Design the rear housing of a mains-powered door instrument, 20,000 a year. Datum: centre of the instrument's front face, z rearward, y up; mm.

- Passes a 92 x 92 cut-out; doors 1 to 4 thick; ends before z 70.
- Front bezel: 92 square pocket, z 2.8 to 6; four tabs at x ±42.4, y 18 and -24, 12 wide, with feet 0.7 proud up to z 6 and barbs 0.7 proud at z 15.
- Corner clips hook behind rails, 91 over them, inner faces 36.7 off centre; 0.8 pitch ratchet teeth at z 30 to 37.
- Cards 1.6 thick, 83.4 high, at x 23 and -16.2, reaching z 60.8.
- Terminal blocks 8.6 thick, mouths at z 63: 30.5 long at (28.1, 23); 12.7 at (-21.3, -26.5); 45.7 at (-21.3, 12).
- Module 25 wide, 60 high from y -21, 40 deep, centred on x 3.9; left groove at y -4, right at 14; hooks at y -17 and 35 that latch behind the bay's floor; socket 5.1 x 12.7 at y 3, top at z 20.1.
- Insulating film 42 x 74 inside the right wall, seen from behind.
- 2.5 W to shed at 60 °C; IP20; plug push 30 N.

The bay for the module divides this box, so the cards stand either side of it in moulded guides with lead-ins. PC-ABS V0 suits a mains housing with snaps. Injection moulding with four side slides forms the rails, vents, tab windows and ratchet racks.

The body is 88.5 square, which leaves height for the rails within 91. A 91.6 collar from z 4.5 to 10 centres it in both bezel and door. Draft takes the side walls from 1.65 at the front to about 2.15 at the back.

Eleven teeth make a rack 8.8 mm long in each corner edge, which covers the clips' teeth over the whole door range. The bay is 26.6 wide at its mouth, and its two ribs and closed lower end let a module enter one way only.

Vents are slots 1.9 wide, too narrow for a finger: nine below and six above for rising air, and twelve in each side. Two ribs hold the insulating film off the right-hand vents.

The model, in CadQuery:

```python
"""Case."""

import cadquery as cq

WALL, DRAFT, PLAY, PCB = 2, 0.5, 0.2, 1.6
FACE = 96
FLANGE = 6
RECESS_Z = 0.8
INSIDE_Z = RECESS_Z + WALL
TAB_X, TAB_Y, TAB, CATCH_Z, BARB = 42.4, (18, -24), (1.4, 12), 15, (0.7, 3, 10)
CASE, CASE_R, ROOM, DEPTH = 88.5, 1.5, 85.2, 63
OVER_RAILS = 91  # for the 92 x 92 cut-out of IEC 61554
RAIL, THIN_RAIL = (36.7, 39.7), (32.3, 33.4)  # from and to, off the middle of each side
COLLAR, COLLAR_R, COLLAR_Z = 91.6, 0.5, (4.5, 10)  # centres the case in the bezel and in the cut-out
SEAL_SET = 1.8
STEP_Z = 55
VENT_W, VENT_PITCH, SIDE_VENTS, SIDE_VENT_Y, SIDE_VENT_Z = 1.9, 5.1, 12, -1, (24, 56.5)
TOP_VENT_X = [22 + n * VENT_PITCH for n in range(2)] + [-14.8 - n * VENT_PITCH for n in range(4)]
TOP_VENT_Z = (30, 60.5)
FLOOR_VENT_X = [n * VENT_PITCH for n in (-5.5, -4.5, -1.5, -0.5, 0.5, 1.5, 2.5, 3.5, 5.5)]
BAY_X, BAY_W, BAY_RIB, LIP = 3.9, 26.6, 2, (19.5, 1.5)
BAY_Y, BAY_Z, HATCH = -22, 22.5, (8, 17)  # lower end, floor and its opening
PORT_AT = (BAY_X, 3)  # expansion socket
MODULE_RIB, MODULE_RIB_Y = (1.4, 2, 34), (-4, 14)  # one on each wall of the bay, so a module fits one way
HOOK_SLOT, HOOK_SLOT_Y = (8, 3), (-17, 35)  # a module's hooks latch behind the floor
LINER, LINER_RIB, LINER_RIB_Y = (42, 74, 0.4), (0.8, 2.4), 35  # insulation between the supply card and the vents
LINER_X = 41.3  # top of its ribs at the back wall
CARD_H = 83.4
CARD_PLAY = 0.15
CARD_FREE = 40
GROOVE_RIB, ROOF_RIB = (2.4, 42, 5), (1.6, 16, 3.4)  # guides below and above: thickness, length and mouth
SUPPLY_CARD = cq.Plane(origin=(22.2, 0, 0), xDir=(0, 0, 1), normal=(1, 0, 0))
RELAY_CARD = cq.Plane(origin=(-15.4, 0, 0), xDir=(0, 0, 1), normal=(-1, 0, 0))
CARDS_X = [card.toWorldCoords((0, 0, PCB / 2)).x for card in (SUPPLY_CARD, RELAY_CARD)]
VOLTAGE, CURRENT, OUTPUT = (4, 7.62), (2, 5.08), (6, 7.62)  # pluggable terminals: poles and pitch
VOLTAGE_Y, CURRENT_Y, OUTPUT_Y = -23, -26.5, 12  # on their cards
HEADER_H = 8.6
HEADER_END = 3.8
DOOR = 2
CLIP_BAND = 5
CLIP_FOOT = 1.5
PAWL = (6, 1.6, 15)
TOOTH = 0.8
TOOTH_H = 0.7
RACK_TEETH = 11
CORNER = OVER_RAILS / 2 * 2 ** 0.5  # along the diagonal; a clip's origin
APEX = (CASE / 2 - CASE_R) * 2 ** 0.5 + CASE_R - CORNER  # the case's rounded edge, from there
CLIP_FRONT = CLIP_BAND + CLIP_FOOT
CLIP_Z = FLANGE + SEAL_SET + DOOR + CLIP_FRONT
RACK_Z = CLIP_Z + PAWL[2] - 2 * TOOTH


def deep(z):
    return cq.Workplane("XY", origin=(0, 0, z))


def facing_front(z):
    """A plane at depth z that extrudes toward the face; its y points down."""
    return cq.Workplane(cq.Plane(origin=(0, 0, z), xDir=(1, 0, 0), normal=(0, 0, -1)))


def grown(size, by):
    return size[0] + 2 * by, size[1] + 2 * by


def row(count, pitch):
    return [(n - (count - 1) / 2) * pitch for n in range(count)]


def rounded(width, height, radius, at=(0, 0)):
    """A rectangle with rounded corners, centred on a point."""
    sketch = cq.Sketch().rect(width, height).vertices().fillet(radius)
    return sketch.moved(cq.Location((at[0], at[1], 0)))


def block(xs, ys, zs):
    """A box between two values on each axis."""
    low, high = zip(*map(sorted, (xs, ys, zs)))
    size = [b - a for a, b in zip(low, high)]
    return cq.Workplane("XY", origin=low).box(*size, centered=False)


def turned(body, angle):
    return body.rotate((0, 0, 0), (0, 0, 1), angle)


def ratchet(tip, start, count, back):
    """Outline of a strip from x = back down to saw teeth whose square faces look to the rear."""
    steps = [start + n * TOOTH for n in range(count + 1)]
    teeth = [(x, z) for z in steps for x in (tip, tip + TOOTH_H)]
    return [(back, start), (back, steps[-1]), *teeth[:0:-1]]


def header_width(poles, pitch):
    return (poles - 1) * pitch + 2 * HEADER_END


def case_recesses(wall=0):
    """The expansion bay and the four corner steps, grown by a wall."""
    height = FACE / 2 - BAY_Y + 3 * wall
    bay = (
        facing_front(DEPTH)
        .placeSketch(rounded(BAY_W + 2 * wall, height, 1 + wall, (BAY_X, wall - BAY_Y - height / 2)))
        .extrude(DEPTH - BAY_Z + wall, taper=DRAFT)
        .faces("<Z").edges().fillet(0.5 + wall)
    )
    size = grown((FACE - 2 * RAIL[1],) * 2, wall)
    corners = [(x, y) for x in (-FACE / 2, FACE / 2) for y in (-FACE / 2, FACE / 2)]
    steps = (
        facing_front(DEPTH)
        .placeSketch(*[rounded(*size, 0.5 + wall, at) for at in corners])
        .extrude(DEPTH - STEP_Z + wall, taper=1)
    )
    return bay.union(steps)


def case_room():
    room = (
        deep(INSIDE_Z)
        .placeSketch(rounded(ROOM, ROOM, 1.2))
        .extrude(DEPTH - WALL - INSIDE_Z, taper=DRAFT)
        .faces(">Z").edges().fillet(0.6)
        .cut(case_recesses(WALL))
    )
    feet = (  # clears the feet of the bezel's tabs
        deep(INSIDE_Z)
        .pushPoints([(0, y) for y in TAB_Y])
        .rect(2 * (TAB_X + BARB[0] + PLAY), TAB[1])
        .extrude(FLANGE + PLAY - INSIDE_Z)
    )
    room = room.union(feet)
    for plane, kind, y in ((SUPPLY_CARD, VOLTAGE, VOLTAGE_Y), (RELAY_CARD, CURRENT, CURRENT_Y), (RELAY_CARD, OUTPUT, OUTPUT_Y)):
        middle = plane.toWorldCoords((0, y, PCB + HEADER_H / 2))
        for gap, length, taper in ((2 * PLAY, WALL, DRAFT), (1.1, WALL / 2, 40)):  # terminal openings and their lead-ins
            opening = (
                deep(DEPTH - WALL)
                .pushPoints([(middle.x, middle.y)])
                .rect(*grown((HEADER_H, header_width(*kind)), gap))
                .extrude(length, taper=taper)
            )
            room = room.union(opening)
    return room


recesses, room = case_recesses(), case_room()
side, top, back = CASE / 2, OVER_RAILS / 2, DEPTH - WALL
through = (side - WALL - 0.5, top)
through_at, through_w = sum(through) / 2, through[1] - through[0]
notches = (
    cq.Workplane("XZ")
    .polyline(ratchet(APEX - TOOTH_H, RACK_Z, RACK_TEETH, 0))
    .close()
    .extrude(PAWL[0] / 2, both=True)
)

case = deep(INSIDE_Z).placeSketch(rounded(CASE, CASE, CASE_R)).extrude(DEPTH - INSIDE_Z)
collar = (
    deep(COLLAR_Z[0])
    .placeSketch(rounded(COLLAR, COLLAR, COLLAR_R))
    .extrude(COLLAR_Z[1] - COLLAR_Z[0])
    .faces(">Z").edges().chamfer(0.4)
)
case = case.union(collar)
for angle in (0, 90, 180, 270):  # clip rails
    for s in (-1, 1):
        for rail in (RAIL, THIN_RAIL):
            case = case.union(turned(block((side, top), (s * rail[0], s * rail[1]), (FLANGE, DEPTH)), angle))
for angle in (45, 135, 225, 315):  # a rack in each edge
    case = case.cut(turned(notches.translate((CORNER, 0, 0)), angle))
case = case.union(block((BAY_X - BAY_W / 2 - BAY_RIB, BAY_X), (side, top), (BAY_Z + WALL, DEPTH)))  # rib beside the bay
case = case.union(block((LIP[0], THIN_RAIL[0]), (side, top), (DEPTH - LIP[1], DEPTH)))  # lip behind the top vents
case = case.cut(recesses).cut(room)

side_vents = (
    deep(SIDE_VENT_Z[0])
    .pushPoints([(s * through_at, SIDE_VENT_Y + y) for s in (-1, 1) for y in row(SIDE_VENTS, VENT_PITCH)])
    .rect(through_w, VENT_W)
    .extrude(SIDE_VENT_Z[1] - SIDE_VENT_Z[0])
)
top_and_floor_vents = (
    deep(TOP_VENT_Z[0])
    .pushPoints([(x, through_at) for x in TOP_VENT_X] + [(x, -through_at) for x in FLOOR_VENT_X])
    .rect(VENT_W, through_w)
    .extrude(TOP_VENT_Z[1] - TOP_VENT_Z[0])
)
windows = (  # windows of the bezel's tabs
    deep(CATCH_Z - PLAY)
    .pushPoints([(s * through_at, y) for s in (-1, 1) for y in TAB_Y])
    .rect(through_w, TAB[1])
    .extrude(BARB[1] + 0.5 + PLAY)
)
case = case.cut(side_vents).cut(top_and_floor_vents).cut(windows)

hatch = deep(BAY_Z).pushPoints([PORT_AT]).rect(*HATCH).extrude(-WALL)
hook_slots = deep(BAY_Z).pushPoints([(BAY_X, y) for y in HOOK_SLOT_Y]).rect(*HOOK_SLOT).extrude(-WALL)
case = case.cut(hatch).cut(hook_slots)

module_ribs = (
    deep(BAY_Z - 0.5)
    .placeSketch(*[
        rounded(2 * MODULE_RIB[0] + 1, MODULE_RIB[1], 0.5, (BAY_X + x, y))
        for x, y in zip(row(2, BAY_W), MODULE_RIB_Y)
    ])
    .extrude(MODULE_RIB[2], taper=DRAFT)
)
liner_ribs = (  # ribs that hold the liner off the vents
    facing_front(back)
    .pushPoints([(LINER_X + LINER_RIB[0], y) for y in (-LINER_RIB_Y, LINER_RIB_Y)])
    .rect(2 * LINER_RIB[0], LINER_RIB[1])
    .extrude(LINER[0], taper=DRAFT)
)
case = case.union(module_ribs).union(liner_ribs)

gap, height = PCB / 2 + CARD_PLAY, side - 1 - CARD_FREE
for x, way in zip(CARDS_X, (1, -1)):  # card guides: a groove along the floor, a rib and a ledge under the roof
    groove = (
        facing_front(back)
        .pushPoints([(x + s * (gap + GROOVE_RIB[0] / 2), CARD_FREE + height / 2) for s in (-1, 1)])
        .rect(GROOVE_RIB[0], height)
        .extrude(GROOVE_RIB[1], taper=DRAFT)
    )
    rib = (
        facing_front(back)
        .pushPoints([(x + way * (gap + ROOF_RIB[0] / 2), -CARD_FREE - height / 2)])
        .rect(ROOF_RIB[0], height)
        .extrude(ROOF_RIB[1], taper=DRAFT)
    )
    root, edge = BAY_X + way * (BAY_W + WALL) / 2, x - way * gap
    ledge = (
        facing_front(back)
        .pushPoints([((root + edge) / 2, 0.5 - CARD_FREE)])
        .rect(abs(edge - root), ROOF_RIB[0])
        .extrude(ROOF_RIB[1], taper=DRAFT)
    )
    case = case.union(groove).union(rib).union(ledge)
    for (_, length, mouth), s in ((GROOVE_RIB, 1), (ROOF_RIB, -1)):  # their lead-ins
        lead_in = (
            cq.Workplane("XZ", origin=(x, 0, back - length))
            .polyline([(-mouth / 2, 0), (mouth / 2, 0), (0, 1.5 * mouth)])
            .close()
            .extrude(s * (CARD_H / 2 + 0.5))
        )
        case = case.cut(lead_in)

result = case
```
